A lifting carriage runs on acetal sliders, each 44 mm thick, that sit between a slotted aluminium rail and an outer metal tab. Two M8 screws per slider pass through tab and slider into the rail and pull about 6 kN each. This part must carry that force past the plastic, so that the joint doesn't loosen as the acetal creeps, and must stay in the slider when the screws are out. It stands over the rail's slot, which is 8.2 mm wide; the hole in the slider will be made to suit. Eighty a year, for outdoor use.

Creep is the problem, so a metal tube exactly as long as the slider is thick, 44 mm, takes the clamping. The bore is 8.4 mm for the M8 screw.

The rail's slot decides the outside diameter, because the end rests only on the slot's two flanks. At 16 mm, with the lead-in taken off, about 60 mm² bears, so 6 kN gives 100 MPa. A 12 mm sleeve would have some 14 mm² and over 400 MPa, and would sink in.

I turn it from 6061 bar to 16.08 mm, for a press fit in a 16 mm hole. The first millimetre tapers to 15 mm so that it enters the plastic straight. It is faced to length and anodised.

The model, in CadQuery:

```python
"""Slider sleeve."""

import cadquery as cq

PROFILE = 40
HALF = PROFILE / 2
POST_X = 520                       # from the machine's middle to the middle of the post that guides the slider
OUTSIDE_X = POST_X + HALF
CLEAR = {3: 3.4, 4: 4.5, 5: 5.5, 6: 6.6, 8: 8.4, 10: 11, 12: 12.5}
CARRIAGE_X = 477
SLEEVE_D = 16
SLIDER_W = OUTSIDE_X + 1 - CARRIAGE_X - HALF

# Half the section of a round piece, as (radius, z).
SLIDER_SLEEVE = [(CLEAR[8] / 2, 0), (SLEEVE_D / 2 - 0.5, 0), (SLEEVE_D / 2 + 0.04, 1), (SLEEVE_D / 2 + 0.04, SLIDER_W), (CLEAR[8] / 2, SLIDER_W)]

sleeve = (
    cq.Workplane("XZ")
    .polyline(SLIDER_SLEEVE)
    .close()
    .revolve(360, (0, 0, 0), (0, 1, 0))
)

result = sleeve
```
